The white boots of a toy robot carry a coloured band round the foot. This piece covers the outer half of the left boot, from the seam at the toe round to the seam at the heel.

Datum: the ankle axis, 37 mm above the floor, and the boot's lengthwise seam.

- At band height the boot reaches 45 mm ahead of the axis, 33 mm behind it and 24 mm out from the seam. It is nearly rectangular with rounded corners, and narrows toward the heel by up to 9%.
- The boot has two 2.7 mm holes through its 1.6 mm wall, 23.5 mm below the axis, with 4 mm free behind them. One is directly under it and one 27 mm further ahead.
- The boot bumps into skirting boards and chair legs all day, so the colour has to go right through.
- The band must not touch the floor.

Quantity: 200,000 a year.

Bumps would soon wear through paint or a printed stripe, so the band is a piece of its own in blue ABS. Inside, it follows the boot with 0.05 mm left for glue. It is 1.2 mm thick, enough to fill in the mould while adding little to the foot's width.

It runs from 28.6 to 18.3 mm below the ankle, which keeps it 8 mm off the floor. Its upper and lower edges spread by 0.3 mm toward the seam, so the half ring draws straight out sideways without slides.

So thin a hoop would slip about while the glue sets. Two 2.6 mm pegs in the boot's holes place it. They reach in to 20 mm from the seam.

The model, in FreeCAD:

```python
"""Left band outer.

The origin lies on the ankle axis, in the boot's seam. X runs toward the heel, Y up, and Z out from the seam.
"""

import math
import FreeCAD as App
import Part
from FreeCAD import Vector

RIB_DRAFT = 0.7
SKIN_DRAFT = 1.5
SKIRT = 0.6  # a skin runs this far past its parting
ROOF = 40  # bosses and ribs run up until they meet the shell
GLUE_GAP = 0.05
PEG_D = 2.6  # pegs of belt, hip caps and bands


def ease(t):
    t = min(max(t, 0), 1)
    return t * t * (3 - 2 * t)


def tapered(share, start, length):
    """Legs and feet narrow toward the back."""
    return lambda x, y, z: (x, y, z * (1 - share * ease((x - start) / length)))


SHOE = dict(rows=[(-35.8, -42.5, 31, 22.3, 5.2), (-28, -45.2, 33, 24.2, 5.2), (-18, -44.8, 33, 24.2, 5), (-7.5, -39, 31.5, 22.8, 4.4)],
            ends=((2.8, 2, 4), (6.5, 7, 2.3)), warp=tapered(0.09, -12, 45), along=36, across=26)
BAND, BAND_T, BAND_PEGS, BAND_PEG_Z = (-28.6, -18.3), 1.25, [(-27, -23.5), (0, -23.5)], 20


def between(rows, y):
    """The row at y, on curves that pass through the given rows and never overshoot them."""
    k = min(max(sum(r[0] <= y for r in rows) - 1, 0), len(rows) - 2)

    def slope(i, c):
        p, q = ((rows[j + 1][c] - rows[j][c]) / (rows[j + 1][0] - rows[j][0]) for j in (max(i - 1, 0), min(i, len(rows) - 2)))
        return 2 * p * q / (p + q) if p * q > 0 else 0

    h = rows[k + 1][0] - rows[k][0]
    t = (y - rows[k][0]) / h
    return [(1 + 2 * t) * (1 - t) ** 2 * a + t * (1 - t) ** 2 * h * slope(k, c) + t * t * (3 - 2 * t) * b + t * t * (t - 1) * h * slope(k + 1, c)
            for c, (a, b) in enumerate(zip(rows[k], rows[k + 1]))]


def spaced(line, count, bend):
    """Points picked along a fine line, at steps that shorten gently where it turns."""
    ways = [[b - a for a, b in zip(p, q)] for p, q in zip(line, line[1:])]
    steps = [math.hypot(*w) for w in ways]
    units = [[v / s for v in w] for w, s in zip(ways, steps)]
    run = [0]
    for step in steps:
        run.append(run[-1] + step)
    turns = [(run[k + 1], math.dist(units[k], units[k + 1])) for k in range(len(ways) - 1)]
    run = [s + bend * sum(t * math.tanh((s - at) / 3) for at, t in turns) / 2 for s in run]
    points = []
    for k in range(count + 1):
        s = run[0] + (run[-1] - run[0]) * k / count
        i = min(sum(r <= s for r in run), len(ways)) - 1
        points.append([a + v * (s - run[i]) / (run[i + 1] - run[i]) for a, v in zip(line[i], ways[i])])
    return points


def sections(shape, wall):
    """The cross-sections of one half of a sculpted body, wall inside its skin, each as a list of points."""
    rows, lean, warp = shape["rows"], math.tan(math.radians(SKIN_DRAFT)), shape["warp"]

    def row(y, share=1.0, narrowing=0.0):
        _, x0, x1, z, n = between(rows, y)
        k = [wall * math.hypot(1, (b - a) / 2) for a, b in zip(between(rows, y - 1), between(rows, y + 1))]
        inset = max(narrowing - wall, 1) * (1 - share)
        return [y, x0 + k[1] + inset, x1 - k[2] - inset, (z - k[3] + SKIRT) * share, n]

    def end(y, way, depth, narrowing, full):
        depth = max(depth - wall, 1.2)
        tilt = min(lean * row(y)[3] / depth, 0.6)
        shares = [math.sin(k * math.pi / 120) for k in range(60)]
        return [row(y + way * depth * (tilt * f + (1 - tilt) * (1 - (1 - f**full) ** (1 / full))), f, narrowing) for f in shares], y + way * depth

    (first, a), (last, b) = end(rows[0][0] + wall, 1, *shape["ends"][0]), end(rows[-1][0] - wall, -1, *shape["ends"][1])
    out, turns = [], [k * math.pi / 80 for k in range(81)]
    for y, x0, x1, z, n in spaced(first + [row(a + (b - a) * k / 60) for k in range(61)] + last[::-1], shape["along"], 10):
        rise = [0, *(math.sin(t) ** (2 / n) for t in turns[1:-1]), 0]
        arc = [((x0 + x1) / 2 + ((x1 - x0) / 2 - lean * z * r) * math.copysign(abs(math.cos(t)) ** (2 / n), math.cos(t)), z * r) for t, r in zip(turns, rise)]
        out.append([Vector(*warp(x, y, h)) - Vector(0, 0, SKIRT) for x, h in spaced(arc, shape["across"], 0.25 * z)])
    return out


def spline_face(net):
    """A cubic spline surface on this control net: unlike a loft it never bulges, and so keeps its draft."""
    knots, mults = [], []
    for count in (len(net), len(net[0])):
        spans = count - 3
        knots.append([k / spans for k in range(spans + 1)])
        mults.append([4] + [1] * (spans - 1) + [4])
    spline = Part.BSplineSurface()
    spline.buildFromPolesMultsKnots(net, mults[0], mults[1], knots[0], knots[1], False, False, 3, 3)
    return spline.toShape()


def under_skin(block, shape, wall=0.0):
    """The piece of a block that lies under the skin of a sculpted body, wall inside it."""
    pieces, _ = block.generalFuse([spline_face(sections(shape, wall))])
    return min(pieces.Solids, key=lambda piece: piece.BoundBox.XLength)


def rod(at, z0, z1, d):
    return Part.makeCylinder(d / 2, z1 - z0, Vector(at[0], at[1], z0))


def rib(x, y, z0):
    """A straight rib: x by y at z0, wider toward the parting."""
    spread = z0 * math.tan(math.radians(RIB_DRAFT))
    profile = Part.makePolygon([
        Vector(x[0], y[0] - spread, 0),
        Vector(x[0], y[1] + spread, 0),
        Vector(x[0], y[1], z0),
        Vector(x[0], y[0], z0),
        Vector(x[0], y[0] - spread, 0),
    ])
    return Part.Face(profile).extrude(Vector(x[1] - x[0], 0, 0))


band_outside = under_skin(rib((-60, 60), BAND, 27), SHOE, -BAND_T)

# the room inside the band runs past its edges and its parting
room = Part.makeBox(120, BAND[1] - BAND[0] + 4, ROOF, Vector(-60, BAND[0] - 2, -SKIRT / 2))
band_inside = under_skin(room, SHOE, -GLUE_GAP)
for at in BAND_PEGS:
    band_inside = band_inside.cut(rod(at, BAND_PEG_Z, ROOF, PEG_D))

result = band_outside.cut(band_inside)
Part.show(result)
```
